Air in a pipette controller comes up from a filter and must turn backward into a hose, inside a swinging nose. Measure from the pivot centre, in mm.
- Pocket in the nose: 13 diameter, open below, roof at depth 5 with a 5.6 hole through it. A slot 4.7 wide runs from the centre to 11.4 behind it, so the part can enter from below.
- A silicone seal fills the pocket from depth 6.5 down; its bore is 3.4.
- Hose: silicone, 4 outside, 2.5 inside, leaving straight back at pivot height, so that the 20-degree swing bends it little.
- The part must stay put when the hose is pushed on or the seal pulled out.
- Suction and pressure up to 30 kPa, moist air.
- 20,000 a year.

Polypropylene stands moist air and gives a little in a press fit. A disc 1.5 mm thick lies against the pocket's roof; at 13.1 mm across it is tight in the 13 mm bore and holds the part against the seal's pull.

Below the disc a spigot, 4.3 tapering to 4.0 mm, reaches 3.5 mm into the seal. In a 3.4 mm bore that squeezes the silicone at least 0.3 mm all round. Above, a neck of at most 5 mm passes the roof's hole and carries the barb level with the pivot. The barb's crest is 3.2 mm for the 2.5 mm hose, and it ends 11 mm back, inside the slot.

The injection mould parts through both legs, so its two halves form the barb's sharp step. One pin draws from each leg. The upright passage is 2 mm and the barb's about 1.1 mm, which leaves the barb a sound wall.

CAD program (FreeCAD, mm):

```python
"""Elbow."""

import FreeCAD as App
import Part
from FreeCAD import Vector

CUP, CUP_TOP = 13, 5
SEAL_TOP = 6.5
ELBOW_REACH, BARB, AIRWAY, AIRWAY_END = 11, 5, 1.1, 0.8

X_AXIS = Vector(1, 0, 0)
Z_AXIS = Vector(0, 0, 1)


def turned(outline, axis=Z_AXIS):
    """A body of revolution from (radius, place along the axis)."""
    # Y is square to both axes in use
    points = [axis * along + Vector(0, r, 0) for r, along in outline]
    profile = Part.Face(Part.makePolygon(points + [points[0]]))
    return profile.revolve(Vector(0, 0, 0), axis, 360)


def barb(axis, root, tip):
    """Spigot for hose 4 x 2.5."""
    return turned([(0, root), (2, root), (1.9, tip - BARB), (1.42, tip - BARB), (1.42, tip - 2.5), (1.6, tip - 2.5), (1.42, tip), (0, tip)], axis)


def airway(axis, root, tip):
    return turned([(0, root), (AIRWAY / 2 - 0.05, root), (AIRWAY / 2 + 0.05, tip), (0, tip)], axis)


def elbow_passage():
    return turned([(0, AIRWAY_END), (1, AIRWAY_END), (1.1, -SEAL_TOP - 3.5), (0, -SEAL_TOP - 3.5)])


elbow = turned([(0, 2.5), (2.3, 2.5), (2.5, -CUP_TOP), (CUP / 2 - 0.2, -CUP_TOP - 0.05), (CUP / 2 + 0.045, -CUP_TOP - 0.4), (CUP / 2 + 0.055, 0.05 - SEAL_TOP),
                (2.15, -SEAL_TOP), (2, -SEAL_TOP - 3.5), (0, -SEAL_TOP - 3.5)])
elbow = elbow.fuse(barb(X_AXIS, 0, ELBOW_REACH))
elbow = elbow.cut(elbow_passage())
elbow = elbow.cut(airway(X_AXIS, 0, ELBOW_REACH))

result = elbow.removeSplitter()
Part.show(result)
```
